- One of two lengthwise frames in a survey drone's body. It ties wing tubes, battery, camera mount and electronics together.
- Datum: y aft, z up. The frame stands upright, its inner face 58 mm off centre. A battery tray (z = 1 to 4) and a camera deck (z = -20 to -17) are bonded to that face.
- Cross frames, 3 mm thick, start at y = -187 and -27, with slots open upward from z = -4. A rear frame at y = 162 to 165 has a slot 3.2 x 12.2, centred on z = 0.
- Bonded wing tubes cross at (y -12, z 3), 22 mm outside, and (60, 0), 12 mm.
- A shelf lies on it at z = 30 near y = -298, and a deck at z = 20 from y = -24 to 162.
- The shell's inside below is at about z = -21, -35, -36 and -23 for y = -308, -187, -27 and 162. Behind y = -25 a rim needs 3 mm there.
- Leads cross at (-199, -11), (22, -17), (29, -12) and (41, -12), up to 4 mm thick.
- At 3.5 g: 48 N down at y = -179, 17 N at -246, and 100 N up at the large tube.
- 240 a year.

Everything that meets this frame crosses it or butts against its face or edge, so a flat part will do: 3 mm birch plywood, laser-cut. The laser cuts slots, tube holes and outline in one go, and these then locate the other frames without a jig.

Slots 3.2 wide run down from z = -4 and halve with the cross frames. A 12 mm tab enters the rear frame. The tube holes are 22.3 and 12.3, which leaves 0.15 all round for epoxy.

The top edge is at z = 30 in front and steps down to 20 for the deck. The lower edge follows the shell, 0.15 away in front and 3 behind.

The weakest place is just behind y = -24, where the top steps down beside the slot and the large tube hole begins. Only 5.85 mm of wood remain above the hole and 2.7 mm between hole and slot, with their middles 20.4 mm apart in height. There 48 × 156 + 17 × 223 = 11.3 N m puts 11,300 / 20.4 = 550 N into each, and 550 / (2.7 × 3) = 68 MPa into the smaller one if the glued-in cross frame and tube carry nothing. Birch plywood does not bear that, so the cross frame must take the pressure: its slot has to be filled with epoxy over the full height. The pressure then passes below the hole, 37 mm under the strip above it. That strip sees 48 × 167 + 17 × 234 = 12.0 N m as 12,000 / 37 = 320 N, or 18 MPa. All this hangs on the glue, so this corner needs a load test. The large tube bears with 100 / (22 × 3) = 1.5 MPa. Seven rounded windows save mass, and two of them pass the leads.

The part in FreeCAD (millimetres):

```python
"""Longeron, drawn flat: X is the frame's y (aft), Y its z (up), and Z its thickness."""

import math
import FreeCAD as App
import Part
from FreeCAD import Vector

PLY, SLOT_PLAY = 3, 0.2
BOND = 0.15  # glue line
SEAT_PLAY = 2 * BOND  # on the diameter of a bonded round seat
ROOT = 240
TIP = 1086
SWEEP = 25
ROOT_NOSE, ROOT_CHORD, TIP_CHORD = -218, 352, 175
ROOT_THICK, TIP_THICK = 37, 19
CAMBER, REFLEX = 0.17, 0.8  # the camber line crosses the chord at this share and turns up
SEAM = 0.08  # half the glue line between an upper and a lower skin; the seam is flat, without washout
BODY_END = 165
BODY = [(0, -347, 176, 65, 66, 35, 41, 0),
        (35, -341, 175, 60, 56, 33, 35, 0),
        (62, -329, 173, 51, 33, 28, 21, 0),
        (90, -311, 167, 38, 0.3, 18, 0.3, 2),
        (120, -289, 149, 22, 0, 8, 0, 5),
        (160, -259, 139, 7, 0, 2, 0, 3),
        (200, -237, 135, 1, 0, 0, 0, 0),
        (ROOT, ROOT_NOSE, ROOT_NOSE + ROOT_CHORD, 0, 0, 0, 0, 0)]
CREASE_WIDTH = 18
RIM_WALL = 1.5
LONGERON_X, LONGERON_NOSE, LONGERON_TOP = 58, -308, 30
FRONT_FRAME_Y, MAIN_FRAME_Y, REAR_FRAME_Y = -187, -27, BODY_END - PLY
HALVING_Z, TAB = -4, 12
DECK_Z = 20
MAIN_JOINER, REAR_JOINER = (-12, 3, 20, 17, 0.1), (60, 0, 10, 8, 0.3)  # y, z, outside, inside and play of the carbon tubes
SOCKET_WALL = 1


def through(rows, at, level=False):
    """The row at a place between the given ones, on curves that never overshoot; level: they start level."""
    rates = [[(v - u) / (b[0] - a[0]) for u, v in zip(a, b)] for a, b in zip(rows, rows[1:])]
    first = [1] + [0] * len(rows[0]) if level else rates[0]
    slopes = [first, *([2 * p * q / (p + q) if p * q > 0 else 0 for p, q in zip(a, b)] for a, b in zip(rates, rates[1:])), rates[-1]]
    k = max(0, min(len(rows) - 2, sum(r[0] <= at for r in rows) - 1))
    h = rows[k + 1][0] - rows[k][0]
    t = (at - rows[k][0]) / h
    return [(1 + 2 * t) * (1 - t) ** 2 * a + t * (1 - t) ** 2 * h * p + t * t * (3 - 2 * t) * b + t * t * (t - 1) * h * q
            for a, b, p, q in zip(rows[k], rows[k + 1], slopes[k], slopes[k + 1])][1:]


def steps(first, last, count):
    return [first + (last - first) * k / count for k in range(count + 1)]


def wing_nose(x):
    return ROOT_NOSE + (abs(x) - ROOT) * math.tan(math.radians(SWEEP))


def station(x):
    """Leading edge, trailing edge, thickness and the body's bulges at x."""
    if x < ROOT:
        nose, tail, *bulges = through(BODY, x, level=True)
        return nose, tail, ROOT_THICK, *bulges
    share = (x - ROOT) / (TIP - ROOT)
    return wing_nose(x), wing_nose(x) + ROOT_CHORD + (TIP_CHORD - ROOT_CHORD) * share, ROOT_THICK + (TIP_THICK - ROOT_THICK) * share, 0, 0, 0, 0, 0


def half_thickness(u):
    """NACA four-digit thickness form, at the share u of the chord."""
    return 5 * (0.2969 * math.sqrt(u) - 0.126 * u - 0.3516 * u**2 + 0.2843 * u**3 - 0.1036 * u**4)


def mould_line(x, u, side):
    nose, tail, thick, hump, hump_end, keel, keel_end, crease = station(abs(x))
    y = nose + (tail - nose) * u
    front, rear = (hump, hump_end) if side > 0 else (keel - crease * math.exp(-((y - wing_nose(x)) / CREASE_WIDTH) ** 2), keel_end)
    bulge = math.sqrt(1 - (1 - u) ** 6) * (front + (rear - front) * u**2)
    return y, CAMBER * (tail - nose) * u * (1 - u) * (REFLEX - u) + side * (SEAM + thick * half_thickness(u) + bulge)


def skin_point(x, u, side, out=0.0):
    """A point of the upper (1) or lower (-1) mould line, or that far outside it."""
    y, z = mould_line(x, u, side)
    (y0, z0), (y1, z1) = mould_line(x, max(u - 1e-4, 0), side), mould_line(x, min(u + 1e-4, 1), side)
    (y2, z2), (y3, z3) = mould_line(x - 0.5, u, side), mould_line(x + 0.5, u, side)
    run = math.hypot(y1 - y0, z1 - z0)
    ny, nz = (-side * (z1 - z0) / run, side * (y1 - y0) / run) if u else (-1, 0)
    out *= math.hypot(1, ny * (y3 - y2) + nz * (z3 - z2))
    return x, y + ny * out, z + nz * out


def height(x, y, side, out=0.0):
    low, high = 0.0, 1.0
    for _ in range(22):
        u = (low + high) / 2
        low, high = (u, high) if skin_point(x, u, side, out)[1] < y else (low, u)
    return skin_point(x, u, side, out)[2]


def clear_height(places, side, gap=BOND):
    """How far up or down a frame reaches without touching the skin at any of these places."""
    return side * min(side * height(x, y, side, -gap) for x, y in places)


def socket_d(joiner):
    return joiner[2] + 2 * SOCKET_WALL


def spline(points):
    curve = Part.BSplineCurve()
    curve.interpolate(points)
    return curve.toShape()


edge = lambda ys, gap: [Vector(y, clear_height([(LONGERON_X, y), (LONGERON_X + PLY, y)], -1, gap), 0) for y in ys]
fore, aft = edge(steps(LONGERON_NOSE, MAIN_FRAME_Y + 1, 24), BOND), edge(steps(MAIN_FRAME_Y + 2, REAR_FRAME_Y, 12), 2 * RIM_WALL)  # behind, it clears the belly rim
corners = [(REAR_FRAME_Y, -TAB / 2), (BODY_END, -TAB / 2), (BODY_END, TAB / 2), (REAR_FRAME_Y, TAB / 2), (REAR_FRAME_Y, DECK_Z),
           (MAIN_FRAME_Y + PLY, DECK_Z), (MAIN_FRAME_Y + PLY, LONGERON_TOP), (LONGERON_NOSE, LONGERON_TOP)]
outline = Part.makePolygon([aft[-1], *(Vector(y, z, 0) for y, z in corners), fore[0]])
profile = Part.Wire([spline(fore), Part.LineSegment(fore[-1], aft[0]).toShape(), spline(aft), *outline.Edges])
longeron = Part.Face(profile).extrude(Vector(0, 0, PLY))

cuts = []
for y in (FRONT_FRAME_Y, MAIN_FRAME_Y):
    cuts.append(Part.makeBox(PLY + SLOT_PLAY, 60, PLY + 2, Vector(y - SLOT_PLAY / 2, HALVING_Z - 60, -1)))
for joiner in (MAIN_JOINER, REAR_JOINER):
    cuts.append(Part.makeCylinder((socket_d(joiner) + SEAT_PLAY) / 2, PLY + 2, Vector(joiner[0], joiner[1], -1)))
for y, z, length, depth in ((-240, 16, 70, 14), (-214, -9, 40, 11), (-126, 16, 90, 14), (-143, -16, 60, 22), (-68, -16, 60, 22), (27, -7, 38, 36), (113, -3, 70, 28)):
    window = Part.makeBox(length, depth, PLY + 2, Vector(y - length / 2, z - depth / 2, -1))
    cuts.append(window.makeFillet(5, [e for e in window.Edges if e.BoundBox.ZLength > PLY]))

result = longeron.cut(cuts)
Part.show(result)
```
